- Flat base of a flapping wing: it holds a stretched 2.5 µm covering underneath and carries upright stiffeners on top.
- Coordinates in mm: span from the stroke axis, then distance aft of the pitch hinge's middle. The hinge line passes through (5.65, 0) and runs 4° forward toward the tip.
- Stiffeners: leading spar, 1.0 thick, (9.5, −5.2) to (64.4, −8.0); ribs, 0.15 thick, (9.5, −5.2) to (37.9, 21.5), (46.1, −7.3) to (65.2, 11.8) and (9.5, −5.2) to (9.3, 1.45); root spar, 0.5 thick, (2.8, 3.2) to (15, −0.1), with a heel that runs on 0.9 inboard of the first point.
- Two hinge lugs, 0.5 thick, cross the hinge line at spans 2.65 and 8.65. Their heels end 1.35 behind it.
- A hinge sheath is bonded under the root, on 0.4 pins 3.0 behind the hinge line and 1.5 each side of its middle.
- Tip at most 83 from the stroke axis.
- Peak air load 0.065 N at span 53, at 25 Hz.
- 40 a year.

The stiffeners take the bending, so the frame only has to locate them, hold the covering's edge and weigh little. I laser-cut it in one piece from 0.15 mm phenolic laminate.

The outline follows the leading spar, then curves round a tip at 73.7 mm and back through the rib ends to the root. The free rim is 0.3 mm wide. Under the leading spar the strip widens to between 1.0 and 1.2 mm, to give its foot a full seat, and strips of 0.5 to 0.75 mm lie under the two long ribs. Pane corners between long straight sides are rounded at 0.45 mm, since thin sheet tears from sharp ones.

The thin ribs stand in slots 0.2 mm wide and 0.85 mm long, which set their lines without a jig. At the root a solid pad reaches over the hinge sheath, with two holes for its pins. Its front edge lies 0.85 mm behind the pitch axis. A notch 0.55 mm wide takes the outer lug's heel; the inner lug's heel sits in a step at the pad's corner, open toward the root, so the frame guides that lug on one side only.

CAD program (CadQuery, mm):

```python
"""Wing frame."""

from math import atan2, cos, degrees, radians, sin
import cadquery as cq

SHEET = 0.15  # panels, frames and ribs
THICK = 0.5
WOOD = 1
GLUE = 0.05  # play of a slot
LAY_UP_D, LAY_UP_X = 0.4, 1.5
SHEATH_HOLE = 3
KNUCKLE_R = 0.7
HINGE_FROM, HINGE_TO = 3, 8.3
HINGE_MIDDLE = (HINGE_FROM + HINGE_TO) / 2
SWEEP = 4  # the hinge line runs forward of the span, so that the air's load lies behind it
END_PLAY = 0.1
LUGS = (HINGE_FROM - END_PLAY - THICK / 2, HINGE_TO + END_PLAY + THICK / 2)
PAD_EDGE = KNUCKLE_R + 0.15
LUG_HEEL = 1.35
LUG_HEIGHT = 1.3
PAD_FROM, PAD_TO = LUGS[0] - THICK / 2, LUGS[1] + THICK / 2 + 0.1
RIM = 0.3
WING_ROOT, EDGE_END = (9.2, -5.7), (64.5, -8.5)
WING_RIM = [EDGE_END, (67, -8.2), (71.3, -5.4), (73.7, 0.4), (71.2, 7.4), (65.4, 12.2), (53, 19), (38, 21.7), (25, 18.8), (15.2, 12.6), (7.7, 4.3)]
WING_PAD = [(6.9, 3.7), (2, 3.9), (1.7, 3.6), (1.7, 2.7), (PAD_FROM, 2), (PAD_FROM, PAD_EDGE), (PAD_TO, PAD_EDGE)]  # along and aft of the hinge line
WING_CORNER = (9.5, -5.2)
DEPTH = 1.8
GUSSET_REACH = 3
RIB_TAB = 0.8
STIFFENERS = {  # from, to, thickness, heights along it, tabs in the frame
    "edge": (WING_CORNER, (64.4, -8), WOOD, ((GUSSET_REACH, DEPTH), (38, 1.4), (55, 0.3)), ()),
    "inner": (WING_CORNER, (37.9, 21.5), SHEET, ((8.5, DEPTH), (13, 1.1), (39, 0.3)), (4, 24)),
    "outer": ((46.1, -7.3), (65.2, 11.8), SHEET, ((2, 1.3), (27, 0.3)), (5, 19)),
    "root": ((2.8, 3.2), (15, -0.1), THICK, ((0, LUG_HEIGHT), (3, DEPTH), (8, DEPTH), (12, 1.4)), ()),
    "chord": (WING_CORNER, (9.3, 1.45), SHEET, ((GUSSET_REACH, DEPTH), (6, 1.4)), (3,)),  # closes the triangle at the root
}


def heading(a, b):
    return degrees(atan2(b[1] - a[1], b[0] - a[0]))


def step(point, length, angle):
    return (point[0] + length * cos(radians(angle)), point[1] + length * sin(radians(angle)))


def swept(span, aft):
    """A point that is measured along and aft of the pitch hinge's line."""
    return step(step((HINGE_MIDDLE, 0), span - HINGE_MIDDLE, -SWEEP), aft, 90 - SWEEP)


def bar(a, b, first, last, past=0):
    """A strip from a to b, and on past both, that tapers from one width to the other."""
    a, b, side = step(a, -past, heading(a, b)), step(b, past, heading(a, b)), heading(a, b) + 90
    corners = [step(a, first / 2, side), step(a, -first / 2, side), step(b, -last / 2, side), step(b, last / 2, side)]
    return corners + corners[:1]


def round_corners(face, radius):
    """The face, with the corners between its long straight sides rounded."""
    sides = [edge for edge in face.Edges() if edge.geomType() == "LINE" and edge.Length() > 6 * radius]
    corners = [v for v in face.Vertices() if sum(any(v.isSame(end) for end in edge.Vertices()) for edge in sides) == 2]
    return face.fillet2D(radius, corners) if corners else face


def wing_outline(root):
    return (
        cq.Workplane("XY")
        .spline(WING_RIM)
        .polyline([swept(*point) for point in root] + [WING_ROOT], includeCurrent=True)
        .close()
        .val()
    )


def lug_line(span):
    return swept(span, 0), swept(span, LUG_HEEL)


def tab_slot(name, at):
    a, b, thickness, *_ = STIFFENERS[name]
    ends = [step(a, at + way * RIB_TAB / 2, heading(a, b)) for way in (-1, 1)]
    return bar(*ends, thickness + GLUE, thickness + GLUE, GLUE / 2)


panes = (
    cq.Sketch()
    .face(wing_outline([WING_PAD[-1]]).offset2D(-RIM)[0])
    .polygon(bar(WING_ROOT, EDGE_END, 2.4, 2 * WOOD), mode="s")
    .polygon(bar(*STIFFENERS["inner"][:2], 0.75, 0.5, 0.5), mode="s")
    .polygon(bar(*STIFFENERS["outer"][:2], 0.6, 0.5, 1), mode="s")
    .polygon(bar(*STIFFENERS["root"][:2], 1.2, 1), mode="s")
    .polygon(bar(WING_ROOT, WING_RIM[-1], 2.2, 2.2), mode="s")
    .polygon(bar(*STIFFENERS["chord"][:2], 1.9, 1.5), mode="s")
    .clean()
)

sketch = cq.Sketch().face(wing_outline(WING_PAD))
for pane in panes:
    sketch = sketch.face(round_corners(pane, 0.45).outerWire(), mode="s")
for span in LUGS:
    sketch = sketch.polygon(bar(*lug_line(span), THICK + GLUE, THICK + GLUE), mode="s")
for name, (*_, frame_tabs) in STIFFENERS.items():
    for at in frame_tabs:
        sketch = sketch.polygon(tab_slot(name, at), mode="s")
sketch = (
    sketch.push([swept(HINGE_MIDDLE + side * LAY_UP_X, SHEATH_HOLE) for side in (1, -1)])
    .circle(LAY_UP_D / 2, mode="s")
    .reset()
    .clean()
)

result = cq.Workplane("XY").placeSketch(sketch).extrude(SHEET / 2, both=True)
```
